The lower of two parallel plates, 50 mm apart, in a spraying drone's body. Coordinates x/y in mm from its centre, nose at -x.
- Tank outline: -205/±53, -162/±96, -30/±96, -30/±77, 1/±77.
- Arm blocks, 60 wide: outer faces -215.1/±167.7 (49° off nose), 165.8/±165.8 (45° off tail); M4 bolts 9/±26, 45/±26, 27/0 inward/across; up to 88 N m each.
- M4 through: nose wall -290.5/±25, -282.5/±83, -233/±124; tail wall 239/±34, 235/±92, 194.5/±125.5; beams -125, -55, 10, 72/±126; legs -247.5/±107.5, -233.4/±99.9, 159.7/±99.9, 173.8/±107.5.
- Units hung by M4 from below: -270/±66, -270/±82, -251/±12, -139/±114, -97/±114, -8/±110, 10/±110, 209/±56, 227/±56.
- Circuit board posts: -280/±11, -240/±11.
- Grommets: 12 mm -26/±109, -82/±112, 202/97; 18 mm -236/±74.
- Hose stem 8 mm -118/±114; antenna jacks 6.35 mm -46/±114.
- Sprayed, washed; 500 yearly.

The plate must tie four arms together round a large hole, and carry everything that hangs under the body.

With 52 mm between the plates' middles, 88 N m becomes 1.7 kN in each. Across an arm block, less two bolt holes, 51 x 2 mm carries that at 17 MPa, so 2 mm of 6061-T6 is enough. It is flat and full of holes, which suits laser cutting; anodising protects it from the spray.

The opening follows the tank with 3 mm to spare, for an edge trim. Beside it the outline stands 130 mm from the centre line, which leaves a strip 31 mm wide. The grommet hole at x = -82 cuts that to 19 mm, the plate's weak place. Even if one arm's whole 1.7 kN ran through it, its 38 mm² would see 45 MPa, and 6061-T6 yields at about 240 MPa. From this waist the edge sweeps into the arm blocks on 120 mm radii, so that the load meets no sharp corner.

Holes for the hung units are 5.4 mm, for self-clinching nuts: once the upper plate is on, no spanner reaches inside.

The model, in CadQuery:

```python
"""Lower plate."""

from math import atan2, cos, degrees, radians, sin, tan
import cadquery as cq

ARM_Z = 275
MOTOR_XY = 530
FRONT_SWEEP, REAR_SWEEP = 49, 45                 # arm to the long axis
FRONT_REACH, REAR_REACH, INNER_REACH = 300, 335, 180   # fold to rotor; arm seat to fold
PLATE, FRAME_H = 2, 50
FRAME_LOW = ARM_Z - FRAME_H / 2
UNDERSIDE = FRAME_LOW - PLATE
WAIST = 130
WAIST_R = 120                                    # the plates sweep from the waist into the seats
NOSE_NOTCH, TAIL_NOTCH = (-15, 0, 8), (-6, 9, 15)   # where they meet a seat: along the arm, off the seat's side, radius
NOSE = [(-301, 0, 300), (-287, 104, 50)]         # half outline: x, y, corner radius
TAIL = [(248, 0, 300), (240, 116, 30)]
NOSE_BOLTS, TAIL_BOLTS = [(-290.5, 25), (-282.5, 83), (-233, 124)], [(239, 34), (235, 92), (194.5, 125.5)]
BEAM_T = 8
BEAM_SCREWS = (-125, -55, 10, 72)
SEAT_W = 60
SEAT_BOLTS = [(-9, 26), (-45, 26), (-9, -26), (-45, -26), (-27, 0)]   # two pinch the slit, the last crosses the arm
TANK_R = 8
WELL_X = -205
WELL_HALF = 96
WELL_CORNER = 43
WELL_BACK = -30
TANK_GAP = 3
STEP_X = 1
STEP_HALF = 77
GEAR_LEAN = 30
LEG_SLOPE = 47
SKID_Y = 240
FOOT_D = 32
FRONT_KNEE, REAR_HEEL = (-394, 108), 421
SOCKET_SCREWS = (-13, 3)
FRONT_HOOP_SCREWS, REAR_HOOP_SCREWS = [(-8, 110), (10, 110)], [(209, 56), (227, 56)]
PUMP_Y = 74
PUMP_FLANGE_X = -270
PUMP_FLANGE_Y = 8
METER_AT = (-118, 114)
METER_SCREW = 21
HOSE_D = 8
MAST_SCREWS = [(-251, 12)]
BOARD_SCREWS = [(-280, 11), (-240, 11)]
BATTERY_LEAD_AT = (-26, 109)
NOSE_LEAD_AT = (-236, 74)
LEAD_HOLE = 12
PLUG_HOLE = 18
METER_LEAD_AT = (-82, 112)
TERRAIN_LEAD_AT = (202, 97)
LINK_AT = (-46, 114)
SMA_D = 6.35
CLEAR = {3: 3.4, 4: 4.5, 5: 5.5}
CLINCH_HOLE = 5.4
STANDOFF_HOLE = 4.2


def polar(r, angle):
    return r * cos(radians(angle)), r * sin(radians(angle))


def both(points):
    """The points and their mirror images across the long axis."""
    return [(x, s * y) for x, y in points for s in ((-1, 1) if y else (1,))]


def mirrored(half):
    """A whole outline from its half at y >= 0."""
    return half + [(p[0], -p[1], *p[2:]) for p in half[::-1] if p[1]]


def outline(corners):
    """A closed wire through corners (x, y) or (x, y, radius), given clockwise."""
    points = [cq.Vector(c[0], c[1], 0) for c in corners[::-1]]
    face = cq.Face.makeFromWires(cq.Wire.makePolygon(points, close=True))
    for x, y, r in [c for c in corners if len(c) > 2]:
        at = cq.Vector(x, y, 0)
        corner = min(face.Vertices(), key=lambda v: (v.Center() - at).Length)
        face = face.fillet2D(r, [corner])
    return cq.Workplane(obj=face.outerWire()).toPending()


def sump_plan():
    """The part of the tank that hangs through the lower plate."""
    return mirrored([(WELL_X, WELL_HALF - WELL_CORNER, 24), (WELL_X + WELL_CORNER, WELL_HALF, 24),
                     (WELL_BACK, WELL_HALF, TANK_R), (WELL_BACK, STEP_HALF), (STEP_X, STEP_HALF, 12)])


class Arm:
    """One arm: its heading, and the place of its seat (x outward)."""

    def __init__(self, fore, side):                              # fore: -1 front, side: -1 left
        reach = FRONT_REACH if fore < 0 else REAR_REACH
        self.heading = side * (180 - FRONT_SWEEP if fore < 0 else REAR_SWEEP)
        motor = cq.Location((fore * MOTOR_XY, side * MOTOR_XY, ARM_Z), (0, 0, 1), self.heading)
        self.seat = motor * cq.Location((-reach - INNER_REACH, 0, 0), (1, 0, 0),
                                        0 if fore * side > 0 else 180)    # its long side (+y) meets the beam


ARMS = [Arm(-1, 1), Arm(-1, -1), Arm(1, -1), Arm(1, 1)]
FRONT_ARM, REAR_ARM = ARMS[0], ARMS[3]


def plan_of(place, x=0, y=0):
    return tuple((place * cq.Location((x, y, 0))).toTuple()[0][:2])


def seat_bolts():
    return [plan_of(arm.seat, *p) for arm in ARMS for p in SEAT_BOLTS]


def band_bolts():
    return both(NOSE_BOLTS + TAIL_BOLTS)


def beam_screws():
    return both([(x, WAIST - BEAM_T / 2) for x in BEAM_SCREWS])


def plate_outline():
    """Nose, front seats, waist, rear seats and tail."""
    w = SEAT_W / 2

    def waist(arm):
        x, y = plan_of(arm.seat, 0, w)
        return x - (y - WAIST) / tan(radians(arm.heading)), WAIST, WAIST_R

    def notch(seat, along, off, radius):
        return (*plan_of(seat, along, -w - off), radius)

    front, rear = FRONT_ARM.seat, REAR_ARM.seat
    return mirrored([*NOSE, notch(front, *NOSE_NOTCH), (*plan_of(front, 0, -w), 3), (*plan_of(front, 0, w), 3),
                     waist(FRONT_ARM), waist(REAR_ARM),
                     (*plan_of(rear, 0, w), 3), (*plan_of(rear, 0, -w), 3), notch(rear, *TAIL_NOTCH), *TAIL[::-1]])


def pump_flange_screws():
    return both([(PUMP_FLANGE_X, PUMP_Y + s * PUMP_FLANGE_Y) for s in (-1, 1)])


def meter_screws():
    return both([(METER_AT[0] + s * METER_SCREW, METER_AT[1]) for s in (-1, 1)])


def hung_screws():
    """Hoops, brackets and flow meters are screwed from below into nuts in the lower plate."""
    return both(FRONT_HOOP_SCREWS + REAR_HOOP_SCREWS + MAST_SCREWS) + pump_flange_screws() + meter_screws()


def lower_leads():
    return both([BATTERY_LEAD_AT, METER_LEAD_AT]) + [TERRAIN_LEAD_AT]


GEAR_RISE = (UNDERSIDE - FOOT_D / 2) / cos(radians(GEAR_LEAN))     # skid to frame, in the leaning plane
LEG_WAY = (cos(radians(LEG_SLOPE)), sin(radians(LEG_SLOPE)) * sin(radians(GEAR_LEAN)))     # in plan


def gear_place(side):
    return cq.Location((0, side * SKID_Y, FOOT_D / 2), (1, 0, 0), 90 + side * GEAR_LEAN)


def leg_top(fore):
    """Where a leg's axis meets the frame's underside, in the leaning plane."""
    x, h = FRONT_KNEE if fore < 0 else (REAR_HEEL, 0)
    run = polar((GEAR_RISE - h) / sin(radians(LEG_SLOPE)), LEG_SLOPE)
    return x - fore * run[0], h + run[1]


def socket_places():
    """Where each leg's axis meets the underside: left front, left rear, right front, right rear."""
    return [cq.Location((*plan_of(gear_place(side), *leg_top(fore)), UNDERSIDE), (0, 0, 1),
                        degrees(atan2(side * LEG_WAY[1], fore * LEG_WAY[0])))
            for side in (-1, 1) for fore in (-1, 1)]


def leg_bolts():
    return [plan_of(socket, s) for socket in socket_places() for s in SOCKET_SCREWS]


# the outline, with an opening round the tank
opening = outline(sump_plan()).offset2D(TANK_GAP, "intersection").extrude(PLATE)
plate = outline(plate_outline()).extrude(PLATE).cut(opening)

for d, holes in ((CLEAR[4], seat_bolts() + band_bolts() + beam_screws() + leg_bolts()),
                 (CLINCH_HOLE, hung_screws()), (STANDOFF_HOLE, both(BOARD_SCREWS)), (HOSE_D + 1, both([METER_AT])),
                 (LEAD_HOLE, lower_leads()), (PLUG_HOLE, both([NOSE_LEAD_AT])), (SMA_D + 0.25, both([LINK_AT]))):
    plate = plate.pushPoints(holes).circle(d / 2).cutBlind(PLATE)

result = plate
```
